Two of these make the two end stops of a pipette's plunger, the upper one turned upside down.
- Both sit on a 3.5 mm stem, between a 5.7 mm shoulder and a clip of 6 mm outside diameter, 25 mm apart.
- A spring between them, 8.6 mm outside and 7.0 mm inside, holds them apart with 9 N.
- First stop: the lower collar lands on a chamber's floor. The chamber is 11.2 mm wide there, and the floor has a 7.4 mm hole in its middle.
- The stem then slides on through the lower collar for 3 mm, until the collars meet: second stop.
- Worst thumb load 45 N.
- The landing height sets the delivered volume, so it may not creep or wear, also after steam at 121 °C.
- 40,000 a year.

Identical collars make one mould do for both stops. The height follows from the stem: (25 − 3) / 2 = 11 mm each leaves exactly the 3 mm gap.

The foot is a flange 10.9 mm across and 2 mm thick. It clears the chamber by 0.15 mm a side and bears on the floor around the 7.4 mm hole. The hub tapers from 6.7 to 6.4 mm, so it centres the spring inside its 7.0 mm bore. Where the hubs meet, 45 N on about 20 mm² is 2.2 MPa.

PPS with 40% glass keeps its size under load and in steam, which the landing height needs. The bore widens from 3.66 to 3.9 mm with draft; its tight end is at the flange, and still slides on the stem.

A flat 0.4 mm deep on the flange's rim takes the gate, so its scar cannot rub on the chamber's wall.

The part in FreeCAD (millimetres):

```python
"""Stop collar."""

import FreeCAD as App
import Part
from FreeCAD import Vector

STEM_D = 3.5
COLLAR_D = 10.9
COLLAR_T = 2
COLLAR_H = 11
COLLAR_FLAT = 0.4

collar = Part.makeCylinder(COLLAR_D / 2, COLLAR_T)
# a flat keeps the gate's scar off the chamber's wall
flat = Part.makeBox(
    COLLAR_D, 2 * COLLAR_D, COLLAR_T + 2,
    Vector(COLLAR_D / 2 - COLLAR_FLAT, -COLLAR_D, -1),
)
collar = collar.cut(flat)
collar = collar.fuse(Part.makeCone(3.35, 3.2, COLLAR_H)).removeSplitter()
bore = Part.makeCone(STEM_D / 2 + 0.08, STEM_D / 2 + 0.2, COLLAR_H)

result = collar.cut(bore).removeSplitter()
Part.show(result)
```
